- The moving half of a drone arm's fold hinge. The arm folds 90° down.
- Datum: x outward from the hinge pin, heights from the arm's axis.
- Pin: 6 mm, level, 23 mm below the axis. Sprung bushes press on both sides of the part there with 840 N.
- Fixed half: a fork slot 16 mm wide whose floor, 6 mm inboard of the pin, stops the folded arm. Its butt face is at x = 21, 37 mm across.
- Lock: a sleeve slides over the part and pulls it inward at x = 32. Its thread clears 37.4 mm, its plain bore is 33.7 mm.
- Arm tube: 30 mm outside, with 3.1 mm cross holes 4.5 mm from its inner end that set its roll.
- Two 4.8 mm cables and one of 3 mm pass through. They are threaded in with their plugs on, the largest 15.5 x 8.2 mm.
- Lift: 108 N at x = 304. Landing jolt: 65 N m, bending the arm down.
- Outdoors; 1,600 a year.

Lift presses the butt faces together and pulls on the pin. With 33 N m over the 41 mm from pin to the top of the butt, that is about 0.8 kN. A tongue 7.6 mm thick and 15.7 wide carries it. Pulled, and bent over 10 mm, it sees about 59 MPa, which is easy for 7075. The landing jolt goes through collar, sleeve and butt faces instead. A square heel 6 mm from the pin meets the fork's floor at 90°; the eye's other corners are rounded to let it turn.

The collar is 37 mm across, so the sleeve's thread passes over it, and ends at x = 32 in the shoulder that the sleeve pulls on. Together with the 33.5 mm barrel behind it, it holds 40 mm of tube in a 30.15 mm seat for bonding. Two M3 threads line up with the tube's holes. The 18 mm cable mouth has a chamfered edge above the tongue, but only down to 4.5 mm below the axis. Under that the edge is drawn sharp, just where the cables bear and slide as the arm folds down, and it could chafe them through. It must be rounded by hand, flush with the tongue, before anodising. The part is milled from a block and hard anodised against wear.

The model, in build123d:

```python
"""Arm knuckle. The solid's x counts from the pin, but PIN_R, BUTT_R, COLLAR_END, KNUCKLE_END, KNUCKLE_SCREW_R and ARM_TUBE count from the drone's middle."""

import math
from build123d import *

ARM_D = 30
SEATED = 0.15
LEAD = 0.5  # lead-in chamfer
PIN_R, PIN_DROP, PIN_D = 198, 23, 6
LUG_W = 34
BUTT_R = 219
EYE_R = 5.7
HEEL = 6
TONGUE_W, TONGUE_Z = 15.7, (-16.8, -9.2)
COLLAR_D, COLLAR_END, KNUCKLE_D, KNUCKLE_END, KNUCKLE_BORE = 37, 230, 33.5, 262, 18
MOUTH_BREAK_Z = -4.5  # the chamfer round the cables' mouth ends at this height, 4.7 mm above the tongue
KNUCKLE_SCREW_R = 226.5  # two set screws pin the tube, and are bonded in with it
ARM_TUBE = (222, 530)


def tan(degrees):
    return math.tan(math.radians(degrees))


def flat(points, plane=Plane.XY):
    """A face through the points, on that plane."""
    return Face(Wire.make_polygon([plane.from_local_coords(p) for p in points]))


def cone(d0, d1, start, way, length):
    plane = Plane(start, z_dir=way)
    return Solid.make_cylinder(d0 / 2, length, plane) if d0 == d1 else Solid.make_cone(d0 / 2, d1 / 2, length, plane)


def rod(d, start, way, length, mode=Mode.ADD, draft=0):
    """A round boss or hole from start; with draft it narrows on its way."""
    add(cone(d, d - 2 * length * tan(draft), start, way, length), mode=mode)


def drilled(d, start, way, depth):
    rod(d, start, way, depth, Mode.SUBTRACT)


def block(x, y, z, mode=Mode.ADD):
    add(Solid.make_box(x[1] - x[0], y[1] - y[0], z[1] - z[0], Plane((x[0], y[0], z[0]))), mode=mode)


def both(width):
    return -width / 2, width / 2


def about_arm(points, mode=Mode.ADD):
    """Revolves a profile of (R, diameter) about the arm's axis."""
    revolve(flat([(r - PIN_R, d / 2) for r, d in points]), Axis.X, mode=mode)


def tongue_outline():
    """The knuckle's tongue and eye, seen along the pin."""
    low, high = TONGUE_Z
    end = COLLAR_END - PIN_R
    with BuildSketch() as side:
        add(flat([(-EYE_R, high), (-EYE_R, -PIN_DROP - HEEL), (HEEL, -PIN_DROP - HEEL), (HEEL, low), (end, low), (end, high)]))
        for spot, radius in (((-EYE_R, -PIN_DROP - HEEL), EYE_R), ((-EYE_R, high), EYE_R), ((HEEL, low), 3.2)):
            fillet(side.vertices().sort_by_distance(spot)[0], radius)
    return side.sketch


seat = ARM_D + SEATED
with BuildPart() as knuckle:
    about_arm([(BUTT_R, 0), (BUTT_R, COLLAR_D), (COLLAR_END, COLLAR_D), (COLLAR_END, KNUCKLE_D), (KNUCKLE_END - LEAD, KNUCKLE_D), (KNUCKLE_END, KNUCKLE_D - 2 * LEAD), (KNUCKLE_END, 0)])
    block((0, COLLAR_END - PIN_R + 1), both(COLLAR_D), (-COLLAR_D, TONGUE_Z[0]), Mode.SUBTRACT)
    extrude(Plane.XZ * tongue_outline(), amount=TONGUE_W / 2, both=True)
    about_arm([(BUTT_R, 0), (BUTT_R, KNUCKLE_BORE), (ARM_TUBE[0], KNUCKLE_BORE), (ARM_TUBE[0], seat), (KNUCKLE_END - LEAD, seat), (KNUCKLE_END, seat + 2 * LEAD), (KNUCKLE_END, 0)], Mode.SUBTRACT)
    mouth = cone(KNUCKLE_BORE + 2 * LEAD, KNUCKLE_BORE, (BUTT_R - PIN_R, 0, 0), (1, 0, 0), LEAD)
    add(mouth.split(Plane.XY.offset(MOUTH_BREAK_Z)), mode=Mode.SUBTRACT)
    drilled(PIN_D, (0, -LUG_W, -PIN_DROP), (0, 1, 0), 2 * LUG_W)
    drilled(3, (KNUCKLE_SCREW_R - PIN_R, -COLLAR_D, 0), (0, 1, 0), 2 * COLLAR_D)

result = knuckle.part
```
